On a leg exoskeleton's right side, the foot plate hangs from the ankle pivot by one part, outside the foot. Datum: ankle axis; x forward, z up.

Interfaces:
- A 16 mm steel pin, pressed into this part, turns in the shank bar on its outer side. The pin's flat head faces the ankle bone.
- An 8 mm pin in the shank bar, 24 mm below the axis, must stop the foot at 20° each way.
- The foot plate is 115 mm wide and 10 mm thick, its underside at z = −110. It has M6 threads at x = 14 and 52, 12 and 31 mm in from its edge. This part stands against that edge.
- A spring post with an M6 stud 9 mm long goes in the outer face at x = 50, z = −90.
- A heel cup and a toe strap, each 3 mm thick, lie against the same edge of the plate: the cup behind x = 2 and up to z = −44, the strap ahead of x = 62.
- The sole begins at z = −122, and nothing may press into it.

Load: 665 N down at the middle of the foot plate. Low mass matters at the end of a swinging leg. 100 a year.

The foot hangs from one side, so the part is an L: an upright beside the foot and a ledge under the plate. The load acts 57.5 mm from the upright's inner face. I mill it in one piece from 7075-T6, because a joint at that corner would carry the whole moment.

The ledge is 56 mm long, reaches 40 mm under the plate and is 11 mm thick, ending 1 mm above the sole. At the first row of screws it sees about 41 MPa even if the plate carries none of the bending; the alloy yields near 500 MPa. Counterbores 4 mm deep sink low screw heads into it.

The upright is 20 mm thick, which gives the pressed pin a long seat. An arc slot, 8.3 mm wide at 24 mm radius, lets the 8 mm pin travel 20° each way, so the limit needs no extra piece. Nearly 12 mm of metal stays between slot and pin hole.

A 22 × 36 mm window in the upright saves mass. A blind M6 hole takes the spring post.

CAD program (FreeCAD, mm):

```python
"""Ankle upright right. Origin on the ankle axis, at the upright's mid thickness; x is forward, y is up (the brief's z) and z points away from the foot."""

import math
import FreeCAD as App
import Part
from FreeCAD import Vector

ANKLE_SWING = 20
ANKLE_H = 125
ANKLE_PIN_R = 24
UPRIGHT_T = 20
FOOT_HOOK = (50, -90)
LIMIT_PIN_D = 8
ANKLE_PIN_D = 16
FOOT_T = 10
MIDSOLE_T = 12
SOLE_T = 3
LEDGE_XS, LEDGE_W, LEDGE_T, FOOT_SCREWS = (5, 61), 40, 11, [(x, inward) for x in (14, 52) for inward in (12, 31)]
PITCH = {3: 0.5, 4: 0.7, 5: 0.8, 6: 1.0, 8: 1.25, 10: 1.5, 12: 1.75}
CLEAR = {3: 3.4, 4: 4.5, 5: 5.5, 6: 6.6, 8: 9.0, 10: 11.0}
HEAD = {3: 5.5, 4: 7.0, 5: 8.5, 6: 10.0, 8: 13.0, 10: 16.0}
CORE = {3: 2.5, 4: 3.3, 5: 4.2, 6: 5.0, 8: 6.8, 10: 8.5, 12: 10.2}
Y = Vector(0, 1, 0)
Z = Vector(0, 0, 1)


def track(corners, z=0):
    """Closed lines and tangent arcs through corners (x, y) or (x, y, radius), at height z."""
    points, ends = [Vector(c[0], c[1], z) for c in corners], []
    for k, corner in enumerate(corners):
        here, radius = points[k], corner[2] if len(corner) > 2 else 0
        if not radius:
            ends.append((here, None, here))
            continue
        back, on = (points[k - 1] - here).normalize(), (points[(k + 1) % len(points)] - here).normalize()
        half = back.getAngle(on) / 2
        crown = here + (back + on).normalize() * (radius / math.sin(half) - radius)
        ends.append((here + back * (radius / math.tan(half)), crown, here + on * (radius / math.tan(half))))
    edges = []
    for k, (start, crown, end) in enumerate(ends):
        if crown is not None:
            edges.append(Part.Arc(start, crown, end).toShape())
        following = ends[(k + 1) % len(ends)][0]
        if (following - end).Length > 1e-6:
            edges.append(Part.LineSegment(end, following).toShape())
    return edges


def outline(corners, z=0):
    return Part.Face(Part.Wire(track(corners, z)))


def oblong(length, width, radius, x=0, y=0):
    return [(x + a * length / 2, y + b * width / 2, radius) for a, b in ((1, -1), (1, 1), (-1, 1), (-1, -1))]


def slot_arc(radius, start, end, width, z=0):
    """A round-ended slot along an arc about the origin, from start to end in degrees."""
    def polar(r, angle, height=z):
        return Vector(r * math.cos(math.radians(angle)), r * math.sin(math.radians(angle)), height)

    half, middle = width / 2, (start + end) / 2
    inner, outer = radius - half, radius + half
    return Part.Face(Part.Wire([
        Part.Arc(polar(outer, start), polar(outer, middle), polar(outer, end)).toShape(),
        Part.Arc(polar(outer, end), polar(radius, end) + polar(half, end + 90, 0), polar(inner, end)).toShape(),
        Part.Arc(polar(inner, end), polar(inner, middle), polar(inner, start)).toShape(),
        Part.Arc(polar(inner, start), polar(radius, start) + polar(half, start - 90, 0), polar(outer, start)).toShape(),
    ]))


def drill(shape, points, way, d, depth):
    for p in points:
        shape = shape.cut(Part.makeCylinder(d / 2, depth, Vector(*p), way))
    return shape


def counterbore(shape, points, way, size, depth, sink):
    shape = drill(shape, points, way, CLEAR[size], depth)
    return drill(shape, points, way, HEAD[size] + 1, sink)


def tap(shape, points, way, size, depth):
    """A blind tapped hole: the thread at its major diameter, and the core drilled three pitches deeper."""
    shape = drill(shape, points, way, size, depth)
    return drill(shape, points, way, CORE[size], depth + 3 * PITCH[size])


def lead_in(shape, points, way, d, size=0.5):
    for p in points:
        shape = shape.cut(Part.makeCone(d / 2 + size, d / 2, size, Vector(*p), way))
    return shape


FOOT_TOP = SOLE_T + MIDSOLE_T + FOOT_T - ANKLE_H
side = -1

(heel, toe), low, face = LEDGE_XS, FOOT_TOP - FOOT_T - LEDGE_T, UPRIGHT_T / 2
through = Z * UPRIGHT_T

upright = outline([(heel, low), (toe, low), (toe, -54, 14), (22, -14, 20), (16, 17, 14), (-16, 17, 14), (-22, -37, 12), (heel, -40, 5.5)], -face).extrude(through)
ledge = Part.makeBox(toe - heel, LEDGE_T, face + LEDGE_W, Vector(heel, low, min(0, side * (face + LEDGE_W))))
upright = upright.fuse(ledge).removeSplitter()
corners = [e for e in upright.Edges
           if abs(e.CenterOfMass.y - low) < 1e-3 and min(abs(e.CenterOfMass.x - x) for x in LEDGE_XS) < 1e-3]
upright = upright.makeFillet(3, corners)

upright = upright.cut(outline(oblong(22, 36, 9, 29, -76), -face).extrude(through))
upright = upright.cut(slot_arc(ANKLE_PIN_R, 270 - ANKLE_SWING, 270 + ANKLE_SWING, LIMIT_PIN_D + 0.3, -face).extrude(through))
upright = drill(upright, [(0, 0, -face)], Z, ANKLE_PIN_D, UPRIGHT_T)
for way in (-1, 1):
    upright = lead_in(upright, [(0, 0, way * face)], Z * -way, ANKLE_PIN_D)
upright = tap(upright, [(*FOOT_HOOK, -side * face)], Z * side, 6, 11)
upright = counterbore(upright, [(x, low, side * (face + inward)) for x, inward in FOOT_SCREWS], Y, 6, LEDGE_T, 4)

result = upright
Part.show(result)
```
